The upper of two plates that hold a drone's eight arm roots, this part also carries 5.2 kg of batteries in an aluminium tray of 204 × 158 mm, and has a bare 50 V circuit board of 136 × 86 mm centred 32 mm beneath it; 100 are needed a year. From its centre, with x lengthwise, arm pivots lie at (±251, ±87) with arms 24° from x and at (±135, ±195) with arms at 72°; each root takes four M4 screws, 43 and 60 mm inboard of its pivot and 9 mm either side, and pushes or pulls with 1.15 kN in the plate's plane. M4 posts stand at (±92, ±141), (±169.7, ±104.7), (±85, ±50) and (0, ±102), M3 screws at (-208, ±22), (208, 3) and (208, -25); cable looms pass near x = -114 and 124, antenna leads at (160, ±95), and 20 mm straps at x = ±48 beside packs 162 mm wide, all inside a hull seal about 460 × 342 mm.

The arms' load lies in the plane of the plate, so a flat sheet is enough. I rout it from 3 mm phenolic laminate, which can't short a chafed lead from the board below; carbon laminate would be stiffer but conducts. Four M4 screws share an arm's 1.15 kN: 1,150/(4 × 4 × 3) = 24 MPa of bearing pressure.

The outline is about 453 × 335 mm and follows the hull just inside its seal. A 140 × 116 mm window takes out weight under the batteries, with 16 mm corner radii, and leaves material round the posts at (±85, ±50). It also leaves the whole board open above, so the plate is no guard over it: about 25 mm of air parts the board's tallest terminals from the aluminium tray, and the batteries must be unplugged before the tray comes off. The looms get slots of 16 × 64 and 28 × 38 mm, the antenna leads 10 mm holes. Strap slots of 25 × 4.2 mm start right at the packs' sides, so the straps pull straight down.

M4 holes are 4.5 mm, which lets eight separate arm roots line up with both plates. Bending stiffness is the weak side of this material and has to be tested with the arms fitted.

The model, in CadQuery:

```python
"""Deck plate."""

import cadquery as cq
from math import cos, hypot, radians, sin

PLATE_T, PLATE_INSET = 3, 6.5
END, SIDE = (251, 87, 24), (135, 195, 72)  # fold pivot x and y, arm direction
QUADRANTS = [(1, 1), (-1, 1), (-1, -1), (1, -1)]
TRAY_POST, WAIST_POST_Y = (85, 50), 102
BRACKET_REACH, LOBE_POST_Y, DIAGONAL_SCREW = 16, 141, (181, 116)
CLEAR = {3: 3.4, 4: 4.5}
RIM = [(222, 27), (236, 51), (213, 100), (188, 109), (162, 135), (152, 159), (100, 176), (60, 152)]
RIM_R = 24
RIM_HOLLOW_R = 12
WAIST_X, WAIST_Y, WAIST_R = 76, 118, 7
FORK_SCREWS = [(x, y) for x in (-43, -60) for y in (-9, 9)]
PACK = (200, 80, 81)
PACK_GAP = 2
STRAP_X = 48
STRAP_W = 20
FRONT_SLOT_X = -114
FRONT_SLOT = (16, 64, 7)
REAR_SLOT_X = 124
REAR_SLOT = (28, 38, 7)
PORT_D = 10
STATUS_AT = (221, -11)
NOSE_SCREW_X = 208
CAMERA_SCREW_Y = 22
STATUS_SCREW_Y = 14
WHIP_AT = (160, 95)


def four(x, y):
    return [(sx * x, sy * y) for sx, sy in QUADRANTS]


def two(x, y):
    return [(x, y), (x, -y)]


def spot(place, x, y):
    """A point given along and across a direction, from (x, y, angle)."""
    px, py, angle = place
    c, s = cos(radians(angle)), sin(radians(angle))
    return px + x * c - y * s, py + x * s + y * c


ROOT_HOLES = [p for station in (END, SIDE) for x, y in FORK_SCREWS for p in four(*spot(station, x, y))]
EDGE_POSTS = four(WAIST_X + BRACKET_REACH, LOBE_POST_Y) + four(*spot((*DIAGONAL_SCREW, 45), -BRACKET_REACH, 0))
POSTS = EDGE_POSTS + four(*TRAY_POST) + two(0, WAIST_POST_Y)
NOSE_SCREWS = two(-NOSE_SCREW_X, CAMERA_SCREW_Y) + [(NOSE_SCREW_X, STATUS_AT[1] + s * STATUS_SCREW_Y) for s in (1, -1)]
WHIP_PORTS = two(*WHIP_AT)


def outline(*corners):
    """A polygon through (x, y, corner radius)."""
    points = [c[:2] for c in corners]
    shape = cq.Sketch().polygon(points + points[:1])
    for radius in sorted({c[2] for c in corners}):
        at = [c for c in corners if c[2] == radius]
        shape = (
            shape.vertices()
            .filter(lambda v: any(hypot(v.X - c[0], v.Y - c[1]) < 0.001 for c in at))
            .fillet(radius)
            .reset()
        )
    return shape


def all_round(quarter):
    half = quarter + [(-c[0], *c[1:]) for c in quarter[::-1]]
    return half + [(-c[0], -c[1], *c[2:]) for c in half]


def drawn_in(corners, by):
    ring = [cq.Vector(*p) for p in corners]
    inward = [cq.Vector(0, 0, 1).cross(p - ring[k - 1]).normalized() for k, p in enumerate(ring)]
    return [p + (a + b) * (by / (1 + a.dot(b))) for p, a, b in zip(ring, inward, inward[1:] + inward[:1])]


def bulges(point):
    ring = [cq.Vector(*p) for p in all_round(RIM)]
    k = min(range(len(ring)), key=lambda i: (ring[i] - point).Length)
    return (ring[k] - ring[k - 1]).cross(ring[(k + 1) % len(ring)] - ring[k]).z > 0


def plate_outline():
    quarter = [(p.x, p.y) for p in drawn_in(all_round(RIM), PLATE_INSET)[:len(RIM)]]
    (x0, y0), (x1, y1), x = quarter[-2], quarter[-1], WAIST_X + PLATE_INSET
    lobe = [(x, y0 + (y1 - y0) * (x - x0) / (x1 - x0), 5), (x, WAIST_Y - PLATE_INSET, WAIST_R + 2)]
    return outline(*all_round([(*p, RIM_R - PLATE_INSET if bulges(cq.Vector(*p)) else RIM_HOLLOW_R) for p in quarter[:-1]] + lobe))


FRAME_HOLES = [(p, CLEAR[4]) for p in ROOT_HOLES + POSTS]
DECK_HOLES = FRAME_HOLES + [(p, CLEAR[3]) for p in NOSE_SCREWS] + [(p, PORT_D) for p in WHIP_PORTS]
DECK_WINDOWS = [((0, 0), (140, 116, 16)), ((FRONT_SLOT_X, 0), FRONT_SLOT), ((REAR_SLOT_X, 0), REAR_SLOT)] + [
    (p, (STRAP_W + 5, 4.2, 2)) for p in four(STRAP_X, PACK[1] + PACK_GAP / 2 + 2.1)]

plate = cq.Workplane("XY").placeSketch(plate_outline()).extrude(PLATE_T)

for (x, y), (length, width, radius) in DECK_WINDOWS:
    window = (
        cq.Workplane("XY")
        .box(length, width, PLATE_T, centered=(True, True, False))
        .edges("|Z")
        .fillet(radius)
        .translate((x, y, 0))
    )
    plate = plate.cut(window)

for d in sorted({d for _, d in DECK_HOLES}):
    drills = (
        cq.Workplane("XY")
        .pushPoints([at for at, size in DECK_HOLES if size == d])
        .circle(d / 2)
        .extrude(PLATE_T)
    )
    plate = plate.cut(drills)

result = plate
```
